- Role: hold a cylinder plate firmly on top of a hip fork in a walking robot.
- Datum: the fork's joint axis, with distances along the post.
- Fork: socket 16.05 mm across, from 30 to 52 mm. Its floor is 6 mm thick with a 6.6 mm hole, open to a screwdriver from the joint side. A 3 mm cross hole lies at 47 mm, parallel to the joint axis.
- Plate: sits on the fork's end at 52 mm, with a 16.05 mm bore. A recess 20.5 mm across has its floor at 67 mm and its mouth at 70 mm. A 3 mm cross hole lies at 57 mm, parallel to the joint axis.
- Load: the plate's cylinders tip it with 34.4 N m, reversing at each step.
- Two a year, for indoor use.

A reversing 34.4 N m could work a merely bonded plate loose, so the post acts as a clamp. It is turned from 7075-T6 bar, 39 mm long and 16 mm across, with a 20 mm shoulder at the top. The shoulder is 2.5 mm thick and lies half a millimetre below the recess's mouth.

An M6 screw of class 12.9 through the fork's floor, tightened to 13 N m, pulls on a thread in the lower end with 13 kN. A common 8.8 screw won't do: its proof load is only about 11.7 kN. The post stops 0.5 mm short of the floor, so all the pull goes through the plate. At 13 kN the ring under the shoulder starts to open only at about 13 × 4 = 52 N m.

The post is solid because it holds that thread. An M6 × 16 screw engages 9.5 mm of it, and the drilled hole ends before the first cross hole. Two 3 mm spring pins, at 47 and 57 mm, fix the angle of fork and plate.

The model, in FreeCAD:

```python
"""Short post. Its lower end is at z = 0, 30.5 mm from the fork's joint axis, and z points away from that axis."""

import math
import FreeCAD as App
import Part
from FreeCAD import Vector

LEAD = 0.4
FORK_ROOT = 30
FORK_SOCKET = 22
FORK_END = FORK_ROOT + FORK_SOCKET
TUBE_D = 16
PIN_D, FORK_PIN_IN = 3, 5  # spring pins cross each socket this far from its mouth
DRAW_D = 6
DRAW_GAP = 0.5
DRAW_THREAD = 11
DRAW_SPARE = 1.5
SHOULDER_D, SHOULDER_T, SHOULDER_SEAT = 20, 2.5, (20.5, 3)  # the shoulder lies sunk in the plate
TUBE_SEAT = FORK_ROOT + DRAW_GAP  # where a tube ends in a fork
TAP_DRILL = {3: 2.5, 4: 3.3, 5: 4.2, 6: 5}
EYE_T = 8
PLATE_T = 8
JAM_NUT_T = 4.8
STROKE, NOSE_L = 31.75, 12.7
ROD_ADJUST = 1
ROD_FLATS = (3.2, 0.5)
ROD_OUT = ROD_ADJUST + ROD_FLATS[0] + 0.5  # from the rear nut to the nose with the rod right in: thread and flats never enter the guide
LINK = 28
EYE = EYE_T / 2 + JAM_NUT_T  # from the link's dowel to the back of the rear jam nut
REACH = round(LINK + EYE + STROKE / 2 + ROD_OUT + NOSE_L)  # from the joint's axis to the cylinder's shoulder
Y = Vector(0, 1, 0)
Z = Vector(0, 0, 1)


def hole(at, out, d, depth):
    """A hole into the face that looks toward out."""
    return Part.makeCylinder(d / 2, depth, at, -out)


def drilled(at, out, d, depth):
    """A blind hole that ends in the drill's point."""
    point = Part.makeCone(d / 2, 0, d / 2 / math.tan(math.radians(70)), at - out * depth, -out)
    return hole(at, out, d, depth).fuse(point)


def blind_thread(at, out, d, depth, under):
    """A tapped hole, and the tap drill's hole under it."""
    return hole(at, out, d, depth).fuse(drilled(at, out, TAP_DRILL[d], depth + under))


collar = REACH - PLATE_T - FORK_END  # how far a plate's collar stands out toward the fork
shoulder = REACH - SHOULDER_SEAT[1]  # from a joint's axis to the shoulder that clamps its plate
FORK_PIN = FORK_END - FORK_PIN_IN
plate_pin = REACH - PLATE_T - collar / 2
start, end = TUBE_SEAT, shoulder + SHOULDER_T

tube = Part.makeCylinder(TUBE_D / 2, end - start)
tube = tube.makeChamfer(LEAD, [e for e in tube.Edges if e.BoundBox.ZMax < 0.01])
tube = tube.fuse(Part.makeCylinder(SHOULDER_D / 2, SHOULDER_T, Vector(0, 0, shoulder - start))).removeSplitter()
tube = tube.cut(blind_thread(Vector(0, 0, 0), -Z, DRAW_D, DRAW_THREAD, DRAW_SPARE))
for x in (FORK_PIN, plate_pin):
    tube = tube.cut(hole(Vector(0, TUBE_D / 2, x - start), Y, PIN_D, TUBE_D))

result = tube.removeSplitter()
Part.show(result)
```
